A mannequin seems to hold a touchscreen; this is its left hand. Datum: the middle of the screen's lower front edge; x to the figure's left, u up the screen, v out toward the visitor.

- Screen case: 272 mm wide, 34 mm thick. The picture begins at u = 33 and must stay free.
- A steel bar, 12 mm square, ends at x = 112, u = 40, v = −44. It runs along x and has an M5 thread in its end. It takes the hand's load.
- The forearm's shell ends at (135, 59, −76) and points along (−0.32, −0.76, 0.57). An aluminium tube, 20 mm outside, runs on from there for 24 mm in the same line.
- Visitors may tug the hand with 100 N.
- The hand must look as if it grips the screen, without pressing on it.
- Black, seen from 0.5 m. 60 a year.

Fingers that bend round an edge have undercuts from every side, so I print the hand in PA12 powder, then smooth and paint it.

The bar does the holding. A 24 mm square palm goes over its end with a pocket 12.6 mm square and 8 mm deep, which stops the hand from turning. An M5 screw draws it on through an 8 mm floor. The forearm's tube is glued into a 20.3 mm bore, which runs into a round wrist of 28 mm radius.

The fingers only look as if they grip. They pass about 2 mm below the case; three curl up in front of it to u = 22, below the picture, and the fourth stops underneath. A thumb lies beside the case. A web joins the fingers under the screen, where they would be thin alone.

The part in CadQuery (millimetres):

```python
"""Left hand, drawn in its place on the figure: from the floor between the ankles, x to the figure's left, y to its back, z up.
The brief's datum lies at SCREEN_AT, and its u and v lean back with the screen by SCREEN_LEAN degrees."""

import math
import cadquery as cq

PLAY = 0.3
BONE_D = 20
BONE_START = 2
SHOULDER_PIN, ELBOW_PIN, ELBOW_AT, WRIST_AT = (160, 0, 1340), (204, 0, 1098), (207, 0, 1074), (130, -165, 920)
FOREARM_START, FOREARM_L, WRIST_R = 32, 192, 28
SCREEN_AT = (0, -240, 884)
SCREEN_LEAN = 10
SCREEN_T = 34
VESA_T = 4
FINGER_X, FINGER_R = (124, 108, 93, 78), 7
HAND_BAR = 12
HAND_BAR_L = 224
HAND_BAR_UP = 40
PALM, PALM_SOCKET, PALM_FLOOR = 24, 8, 8
CLEARANCE = {3: 3.4, 4: 4.5, 5: 5.5, 6: 6.6, 8: 9, 10: 11, 12: 14}
X = cq.Vector(1, 0, 0)
Z = cq.Vector(0, 0, 1)


def ball(radius, at, way=Z):
    return cq.Solid.makeSphere(radius, at, way, -90, 90, 360)


def rod(d, start, end):
    way = end - start
    return cq.Solid.makeCylinder(d / 2, way.Length, start, way)


SCREEN = cq.Plane(SCREEN_AT, X, (0, -math.cos(math.radians(SCREEN_LEAN)), math.sin(math.radians(SCREEN_LEAN))))
# looks along the hand bar, with its x up the screen and its y out of it
HAND_BAR_PLACE = cq.Plane(SCREEN.toWorldCoords((0, HAND_BAR_UP, -SCREEN_T - VESA_T - HAND_BAR / 2)), SCREEN.yDir, X)
BONE_L = round((cq.Vector(ELBOW_PIN) - cq.Vector(SHOULDER_PIN)).Length)
FOREARM_WAY = (cq.Vector(WRIST_AT) - cq.Vector(ELBOW_AT)).normalized()
BONE_BORE = BONE_D + 0.3


def along_forearm(s):
    return cq.Vector(ELBOW_AT) + FOREARM_WAY * s


def forearm_bone(d):
    return rod(d, along_forearm(BONE_START), along_forearm(BONE_START + BONE_L))


def make_left_hand():
    """The fingers pass under the screen and curl up in front of it, and the palm goes over the hand bar's end; joints are (x, up the screen, out of it)."""
    spot = lambda x, up, out: SCREEN.toWorldCoords((x, up, out))
    end = FOREARM_START + FOREARM_L
    wrist, r, bar, socket = along_forearm(end + 7), FINGER_R, HAND_BAR_L / 2, HAND_BAR / 2 + PLAY
    digits = [([spot(x + 6, -7, -54), spot(x + 3, -9.5, -25), spot(x, -9, 4), spot(x - 3, 3, 10.5), spot(x - 5, 15, 9)][:3 if x == FINGER_X[0] else 5], r) for x in FINGER_X]
    digits.append(([spot(146, 26, -60), spot(150, 18, -35), spot(147, 12, -10)], r + 1.5))

    hand = cq.Workplane(obj=ball(WRIST_R, wrist, FOREARM_WAY))
    for joints, radius in digits:
        hand = hand.union(rod(2 * radius + 5, wrist + (joints[0] - wrist) * 0.2, joints[0]), clean=False)
        hand = hand.union(ball(radius + 3.5, joints[0]), clean=False)
        for a, b in zip(joints, joints[1:]):
            hand = hand.union(rod(2 * radius - 1.6, a, b), clean=False)
            hand = hand.union(ball(radius + 0.2, b), clean=False)

    # the web between the fingers
    web = (
        cq.Workplane(SCREEN)
        .workplane(offset=-52)
        .center((FINGER_X[0] + FINGER_X[-1]) / 2 + 3, -9)
        .rect(FINGER_X[0] - FINGER_X[-1] + 4, 8)
        .extrude(50)
        .edges(cq.selectors.ParallelDirSelector(SCREEN.zDir))
        .fillet(3)
    )
    palm = (
        cq.Workplane(HAND_BAR_PLACE)
        .workplane(offset=bar - PALM_SOCKET)
        .center(0, -3)
        .rect(PALM, PALM)
        .extrude(PALM_SOCKET + PALM)
        .edges("|X")
        .fillet(5)
    )
    hand = hand.union(web, clean=False).union(palm, clean=False)

    forearm_end = cq.Workplane(cq.Plane(along_forearm(end), normal=FOREARM_WAY)).rect(600, 600).extrude(-60)
    bar_socket = cq.Workplane(HAND_BAR_PLACE).rect(2 * socket, 2 * socket).extrude(bar)
    screw = cq.Workplane(HAND_BAR_PLACE).circle(CLEARANCE[5] / 2).extrude(bar + PALM)
    screw_head = cq.Workplane(HAND_BAR_PLACE).workplane(offset=bar + PALM_FLOOR).circle(11 / 2).extrude(bar - PALM_FLOOR)
    return (
        hand.cut(forearm_end, clean=False)
        .cut(forearm_bone(BONE_BORE), clean=False)
        .cut(bar_socket, clean=False)
        .cut(screw, clean=False)
        .cut(screw_head, clean=False)
    )


result = make_left_hand()
```
